This part ties together the two hip servos of a small walking robot and keeps their shafts in line. Measure from the plane of the servos' upper ends and the robot's middle.

- Servos: 19.7 mm wide, other batches up to 20, each reaching from 2 to 38.5 mm either side of the middle. Foam tape 2.5 mm thick goes on their upper ends, inboard of a cut-off mounting tab that stands 2.2 mm above the datum from 29.3 to 33.8 mm out.
- A 4 mm plate stands between them, 19.95 mm wide, its top 2.5 mm above the datum. From 9.5 mm below the datum downwards it is 22.2 mm wide. M2 screws enter its front and rear edges 6.05 mm below the datum.
- A board carrier and a cell holder seat against flat faces 22.2 mm apart, front and rear.
- Each servo's outer end wears a cap, also 22.2 mm wide. Its upper edge slopes at 45°, from 13.8 mm below the datum at 27.2 mm out to 2.3 mm below at 38.7 mm out.

Each servo can twist with 0.35 N·m, which puts about 14 N sideways on this part, 4.5 mm below the datum. We need 500 a year, and pupils will handle them.

A U over both servos does the whole job, and stock 6063-T6 channel, 22.2 × 12.7 × 1.2 mm, already has the outside width that the carrier and holder need. It is sawn to 74 mm, milled, deburred and anodised. Saw and cutter leave sharp edges and corners, which won't do for pupils' hands, so all of them, inside and out, are broken by 0.2 mm before anodising.

Inside, stock channel measures 19.8 mm, too tight for a 20 mm servo. Milling to 20.2 mm leaves 1.0 mm flanges, and a 0.3 mm lead-in helps the servos enter. The flanges reach 9 mm down the cases. At stall the root moment is 14 N × 7 mm = 98 N·mm; over 30 mm of flange that is under 20 MPa, far below yield.

The caps lie in the same planes as these flanges, so square ends would run into them. Cutting the flanges back at 45° leaves 4.6 mm between the sloping edges. One 2.4 mm hole through each flange, 9.75 mm below the top face, passes the M2 screws. The web stays plain, so the tape has its full surface.

The model, in FreeCAD:

```python
"""Top channel. Straddles both hip servos and keeps their shafts in line. The M2 screws into the plate between the servos pass through its flanges.

Drawn upside down: z = 0 is its top face and z runs down, so the servos' upper ends lie at z = 3.7.
Deburring isn't modelled: break all edges and corners by 0.2 mm before anodising.
"""

import FreeCAD as App
import Part
from FreeCAD import Vector

IN = 25.4
CHANNEL_W, CHANNEL_H, WALL = 7 / 8 * IN, 1 / 2 * IN, 1.2  # stock channel
SEAT_W = 20.2  # caps and top are milled out to this, for a standard servo of up to 20 wide
WEB_HOLE_PITCH = 19
TOP_L = 74
AXIS_PITCH = 2 * WEB_HOLE_PITCH  # hip to ankle
SERVO_L = 40.5
SHAFT_END = 10.2
MOTOR_END = SERVO_L - SHAFT_END
LEAD_IN = 0.3
M2_HOLE_D = 2.4
SPINE_HOLE_PITCH = 24
HOLDER_W = 45.5
TOP_TAPE_T = 2.5
ANKLE_Z = CHANNEL_H + MOTOR_END
HIP_Z = ANKLE_Z + AXIS_PITCH
TOP_Z = HIP_Z + MOTOR_END + TOP_TAPE_T + WALL
HOLDER_Z = TOP_Z + 1 - HOLDER_W / 2  # middle of the cell holder, whose top stands 1 mm above this part

UPPER_SCREW_Z = HOLDER_Z + SPINE_HOLE_PITCH / 2
TOP_HOLES = [(0, TOP_Z - UPPER_SCREW_Z, M2_HOLE_D)]


def prism(points, direction):
    """Closed polygon through the points, extruded along direction."""
    return Part.Face(Part.makePolygon(points + points[:1])).extrude(direction)


end, tip = TOP_L / 2, TOP_L / 2 - (CHANNEL_H - WALL)
side = [(-end, 0), (end, 0), (end, WALL), (tip, CHANNEL_H), (-tip, CHANNEL_H), (-end, WALL)]
piece = prism([Vector(x, -CHANNEL_W / 2, z) for x, z in side], Vector(0, CHANNEL_W, 0))

seat = [
    (-SEAT_W / 2, WALL),
    (SEAT_W / 2, WALL),
    (SEAT_W / 2, CHANNEL_H - LEAD_IN),
    (SEAT_W / 2 + LEAD_IN, CHANNEL_H),  # lead-in
    (-SEAT_W / 2 - LEAD_IN, CHANNEL_H),
    (-SEAT_W / 2, CHANNEL_H - LEAD_IN),
]
piece = piece.cut(prism([Vector(-end, y, z) for y, z in seat], Vector(TOP_L, 0, 0)))

for x, up, d in TOP_HOLES:
    piece = piece.cut(Part.makeCylinder(d / 2, CHANNEL_W + 2, Vector(x, -CHANNEL_W / 2 - 1, up), Vector(0, 1, 0)))

result = piece
Part.show(result)
```
